In each ankle hinge of a powered brace, a swinging plate with a bronze bush turns on an 8 mm shoulder screw, and this part anchors the screw's M5 end in the foot shell's nylon inner cheek. Measured inward from the swinging plate's inner face, the screw's shoulder must land at 0.1 mm, and the cheek runs from 0.4 to 5.8 mm with a 12 mm hole that may be counterbored from inside up to 22 mm wide; the ankle bone is next, so nothing may stand past the cheek. It carries about 500 N sideways, must stay put while the screw is tightened and the hinge swings through 40°, and meets sweat; 24 are needed a year.

A bare M5 thread would cut into nylon under 500 N, so the load needs a wide barrel. I turn the nut from stainless 303 with a 12.1 mm barrel, knurled and pressed into the 12 mm hole. Over the 3 mm of full hole that grips it, the pressure is 500 / (12.1 × 3) = 14 MPa, and the knurl stops it turning.

A flange, 19 mm across and 1.8 thick, bears from inside, so the screw pulls it home. Flange and 3.6 mm barrel together make 5.4 mm, tapped right through. The nut then ends 0.3 mm short of the cheek's inner face, clear of the ankle.

At the other end the barrel stands 0.3 mm proud of the cheek. The screw's shoulder tightens on it metal to metal, and the bush rubs on steel there instead of on nylon.

The part in FreeCAD (millimetres):

```python
"""Pivot nut. Its knurl holds it in the inner cheek against turning, and its end takes the side thrust of the bush.

The flange bears on z = 0, which lies 3.7 inward from the swinging plate's inner face; z runs outward, toward that plate.
"""

import FreeCAD as App
import Part
from FreeCAD import Vector

END_FLOAT = 0.1
PRESS_FIT = 0.1
PIVOT_SEAT_D = 12
PIVOT_FLANGE_D = 19
PIVOT_SEAT = 3.7
FLANGE_T = 1.8
SCREW_D = 5
EDGE = 0.3  # lead-in chamfers


def turned(points):
    """Revolve a half section (radius, z) about z."""
    outline = [Vector(r, 0, z) for r, z in points]
    face = Part.Face(Part.makePolygon(outline + outline[:1]))
    return face.revolve(Vector(0, 0, 0), Vector(0, 0, 1), 360)


seat_d = PIVOT_SEAT_D + PRESS_FIT
top = PIVOT_SEAT - END_FLOAT

result = turned([
    (SCREW_D / 2, -FLANGE_T),
    (PIVOT_FLANGE_D / 2 - 2 * EDGE, -FLANGE_T),
    (PIVOT_FLANGE_D / 2, 2 * EDGE - FLANGE_T),
    (PIVOT_FLANGE_D / 2, 0),
    (seat_d / 2, 0),
    (seat_d / 2, top - EDGE),
    (seat_d / 2 - EDGE, top),
    (SCREW_D / 2, top),
])
Part.show(result)
```
